Each leg of a floor-standing hand shear is a pair of leaning struts between a floor bar and a top bar, and this is the strut. The floor bar's upper face is 20 mm above the floor and the top bar's underside 586 mm; both bars are 40 mm wide. A pair's centre lines stand 112 mm apart at the top and 312 mm at the bottom. Under each strut, a 6 mm hole in the floor bar's upper wall vents the tube. Each strut takes up to 1 kN along its length, and 150 N at its top along the machine when the user pulls on the raised lever. The workshop is dry, and 4,000 struts are needed a year.

The bars are 566 mm apart and each strut moves out 100 mm on the way down, so it leans 10°. I use rectangular tube 40 × 20 × 3 in S235, which is cheap, welds easily and matches the 40 mm bars.

The 40 mm side lies along the machine, where the sideways pull acts. Treated as a cantilever, 150 N × 575 mm over a section modulus of about 2,850 mm³ gives 30 MPa. The 1 kN along the tube adds about 3 MPa.

Both ends are sawn at the same 10°, parallel to each other, so one saw setting makes the part and it can't be welded in upside down. Its length along the axis is 575 mm. There are no holes or notches: the plain mitres sit flat on the bars for MIG welding in a jig, and powder coating follows.

The model, in build123d:

```python
"""Upright: the strut, drawn with its axis along z and its middle at the origin; x runs along the machine.

In the leg it leans 10 degrees about x, with its middle 303 mm above the floor.
"""

from math import cos, radians
from build123d import *

EDGE_Z = 750
LOWER_T = 12
BEAM_H = 132
BEAM_TOP = EDGE_Z - LOWER_T
BEAM_Z = BEAM_TOP - BEAM_H
BAR_T = 10
TUBE_W, TUBE_H, TUBE_WALL, TUBE_R = 40, 20, 3, 3.5
SPLAY = 10
RISE = BEAM_Z - 2 * BAR_T - TUBE_H
UPRIGHT_L = RISE / cos(radians(SPLAY))


def tube_section():
    with BuildSketch() as section:
        RectangleRounded(TUBE_W, TUBE_H, TUBE_R)
        RectangleRounded(TUBE_W - 2 * TUBE_WALL, TUBE_H - 2 * TUBE_WALL, TUBE_R - TUBE_WALL, mode=Mode.SUBTRACT)
    return section.sketch


with BuildPart() as upright:
    extrude(tube_section(), UPRIGHT_L / 2 + TUBE_H, both=True)
    for end, keep in ((-1, Keep.TOP), (1, Keep.BOTTOM)):
        split(bisect_by=Plane.XY.rotated((SPLAY, 0, 0)).offset(end * RISE / 2), keep=keep)

result = upright.part
```
